- Carries a spindle's two bearing plates and its motor plate on the moving table of a gluing machine, and keeps the bearings in line.
- Datum: the table's centre and top; y runs to the rear.
- Table: 150 x 190 mm, M4 threads on a 20 mm grid, and at y ±80 on the centre line a hole and a slot for 4 mm pins, 5.5 mm deep.
- The three plates are 12 mm thick, centred at y -154, 122 and 200, and up to 63 mm wide. Each has, underneath, M4 threads at x ±25 and a hole and a slot for 5 mm dowels at x ±11.
- A home switch stands at x 8 on two M3 screws, y 152 and 159.
- A sheet housing ends at y 274. A 0.7 kg motor hangs on the last plate, centred at y 234.
- Beyond the table, parts of the machine pass 11 mm below its top.
- 300 a year.

The two bearing plates stand 276 mm apart, so the bearings' line depends on the holes in this piece. I mill it from 6061-T6 flat bar and ream all six 5 mm dowel holes in one set-up, to H7. They are blind, so no dowel can drop through.

It measures 64 x 434 x 12 mm and reaches from the front plate to the end of the housing. The motor overhangs the last table screws by 154 mm. With I = 64 x 12³ / 12 = 9,200 mm⁴, its 7 N bends the bar about 0.013 mm, a constant sag.

Six counterbored holes at x ±20, y -80, 0 and 80 hold it to the table's grid, and four more stand open. Two pressed pins underneath return it to the same place. The plates' screws come from below, sunk 4.4 mm, so nothing hangs into the 11 mm gap.

CAD program (CadQuery, mm):

```python
"""Rotary base, drawn where it stands in the machine: the table's centre and top are at x = 0, y = 106, z = 163."""

import math
import cadquery as cq

CLEAR = {3: 3.4, 4: 4.5, 5: 5.5, 6: 6.6}
SINK = {3: (6.5, 3.5), 4: (8, 4.4)}  # counterbore: diameter, depth
THIN = 1.21
PIN = (4, 10)
PIN_PRESS = 3.98
SWITCH_TAIL = 11
SWITCH_PITCH = 7.2
Y_MID = 256
Y_POSE = -150
TABLE_TOP = 163
TABLE_GRID = 20
TABLE_Y, TABLE_PIN_Y = Y_MID + Y_POSE, 80
R_BASE_W = 64
R_BASE_T = 12
R_BASE_Y = (-54, 380)
R_FLOOR = TABLE_TOP + R_BASE_T
R_BASE_SCREW_Y = [TABLE_Y + k * TABLE_GRID for k in (-4, 0, 4)]
R_BASE_SPARE_Y = [TABLE_Y + k * TABLE_GRID for k in (-2, 2)]  # open holes, on the table's grid too
R_PLATE_T, R_SCREW_X, R_DOWEL_X, R_DOWEL = 12, 25, 11, (5, 12)
HEAD_Y = 222
MOTOR_PLATE_Y = 300
R_FLAG_Y = 262


def pair(v, middle=0):
    return (middle - v, middle + v)


def grid(xs, ys):
    """Every point that the given values make."""
    return [(x, y) for x in xs for y in ys]


def drill(*steps):
    """A blind hole down from the face, in steps of (diameter, depth); it ends in the drill's point."""
    line, top = [(0, 0)], 0
    for d, depth in steps:
        line += [(d / 2, -top), (d / 2, -depth)]
        top = depth
    line.append((0, -top - steps[-1][0] / 2 * math.tan(math.radians(20))))
    return cq.Workplane("XZ").polyline(line).close().revolve(360, (0, 0), (0, 1)).val()


R_PLATES_Y = [y + R_PLATE_T / 2 for y in (R_BASE_Y[0], HEAD_Y, MOTOR_PLATE_Y)]
R_BASE_PINS = grid([0], pair(TABLE_PIN_Y, TABLE_Y))
R_SWITCH_SCREWS = grid([SWITCH_TAIL - 3], pair(SWITCH_PITCH / 2, R_FLAG_Y - THIN / 2))

floor = cq.Workplane("XY", origin=(0, 0, R_FLOOR))
underside = cq.Workplane(cq.Plane(origin=(0, 0, TABLE_TOP), xDir=(-1, 0, 0), normal=(0, 0, -1)))  # y as in the machine

dowel_hole = drill((R_DOWEL[0], R_DOWEL[1] / 2), (R_DOWEL[0] - 0.2, R_DOWEL[1] / 2 + 1))  # blind, so that no dowel can drop out
pin_hole = drill((PIN_PRESS, PIN[1] / 2), (round(PIN_PRESS - 0.2, 1), PIN[1] / 2 + 0.5))

base = (
    cq.Workplane("XY", origin=(0, 0, TABLE_TOP))
    .center(0, sum(R_BASE_Y) / 2)
    .rect(R_BASE_W, R_BASE_Y[1] - R_BASE_Y[0])
    .extrude(R_BASE_T)
    .edges("|Z")
    .fillet(3)
)
base = (
    base.copyWorkplane(floor)
    .pushPoints(grid(pair(TABLE_GRID), R_BASE_SCREW_Y + R_BASE_SPARE_Y))
    .cboreHole(CLEAR[4], *SINK[4])
    .pushPoints(R_SWITCH_SCREWS)
    .hole(3)
    .pushPoints(grid(pair(R_DOWEL_X), R_PLATES_Y))
    .cutEach(lambda loc: dowel_hole.moved(loc), True)
)
base = (
    base.copyWorkplane(underside)
    .pushPoints(grid(pair(R_SCREW_X), R_PLATES_Y))
    .cboreHole(CLEAR[4], *SINK[4])
    .pushPoints(R_BASE_PINS)
    .cutEach(lambda loc: pin_hole.moved(loc), True)
)

result = base
```
